This lid closes the top of a ducted fan's cabinet, keeps air from the ceiling void out of it, and carries a sheet of sound-absorbing foam 451 mm square and 10 mm thick on its inner face. It drops into a 489 mm square opening between aluminium bars and should end flush with them; each bar has a groove 5 mm wide and 10 mm deep next to the opening's edge, with 5 mm foam tape on its floor, then a 10 mm wide land lying 2.9 mm below the bar's outer face, with pilot holes for 4.8 mm tapping screws 234.5 mm from the panel's centre lines and 176 mm to either side of the middle, eight in all. With the duct nearly shut the cabinet is 490 Pa below the room, a fitter may open the lid with a screwdriver many times, and the yearly need is 3,000.

Suction pulls the lid inward with 490 x 0.488² = 117 N, about 15 N at each of the eight screws. Galvanised steel 0.9 mm thick is enough for that once its edges are folded. It is turret punched and folded on a brake, which needs no dedicated press tool at 3,000 a year.

The tray is 488 mm square, leaving 0.5 mm to the bars all round. Its 6.6 mm rim stiffens the sheet and is also the sealing edge: in the 10 mm groove it leaves 3.4 mm for the 5 mm tape, a squeeze of 32%.

The screws do not set that squeeze. Each sits in a dish sunk 2 mm, and with the sheet's own 0.9 mm the dish bears on the land just as the lid comes flush. 

The rim is relieved at the four corners so that it can be folded. Those small gaps need a dab of sealant.

CAD program (OpenSCAD, mm):

```openscad
// Top panel, drawn upside down: the middle of its outer face is the origin, and z points into the cabinet.

$fn = 96;

SHEET = 0.91;
BEND = 0.9;
FOLD = BEND + SHEET;
WIDTH = 525;
BAR = 18;
GAP = 0.5;
RIM = 6.6;
SCREW_IN = 28;
SCREW_PITCH = 352;
SEAT = 9.2;
SEAT_DEPTH = 2;
SCREW_HOLE = 5.3;
PANEL_W = WIDTH - 2 * (BAR + GAP);
TOP_SCREWS = [
    for (p = [[SCREW_PITCH / 2, WIDTH / 2 - SCREW_IN], [WIDTH / 2 - SCREW_IN, SCREW_PITCH / 2]])
        for (s = [-1, 1], t = [-1, 1]) [s * p[0], t * p[1]]
];
eps = 0.01;

function arc(centre, r, from, to, steps = $fn / 4) =
    [for (i = [0:steps]) let (a = from + (to - from) * i / steps) centre + r * [cos(a), sin(a)]];

// The section of bent sheet, with a flange folded up at each end.
module bent(width, depth) {
    centre = [width / 2 - FOLD, FOLD];
    side = concat(
        arc(centre, FOLD, -90, 0),
        [[width / 2, depth], [width / 2 - SHEET, depth]],
        arc(centre, BEND, 0, -90)
    );
    polygon(concat(side, [for (i = [len(side) - 1:-1:0]) [-side[i][0], side[i][1]]]));
}

// A square sheet with four flanges folded up, open at the corners.
module tray(width, depth) {
    for (turn = [0, 90])
        rotate([0, 0, turn])
            rotate([90, 0, 0])
                linear_extrude(height = width - 2 * FOLD, center = true)
                    bent(width, depth);
}

// The cone of a sunk screw seat, carried on below its base by eps.
module seat_cone() {
    translate([0, 0, -eps])
        cylinder(h = SEAT_DEPTH + eps, r1 = SEAT / 2 + SEAT_DEPTH + eps, r2 = SEAT / 2);
}

// A sheet that lies on z = 0, with sunk screw seats.
module seated(thickness, seats) {
    difference() {
        union() {
            children();
            for (p = seats)
                translate([p[0], p[1], thickness]) seat_cone();
        }
        for (p = seats)
            translate([p[0], p[1], 0]) {
                seat_cone();
                translate([0, 0, -1])
                    cylinder(h = thickness + SEAT_DEPTH + 2, d = SCREW_HOLE);
            }
    }
}

seated(SHEET, TOP_SCREWS)
    tray(PANEL_W, RIM);
```
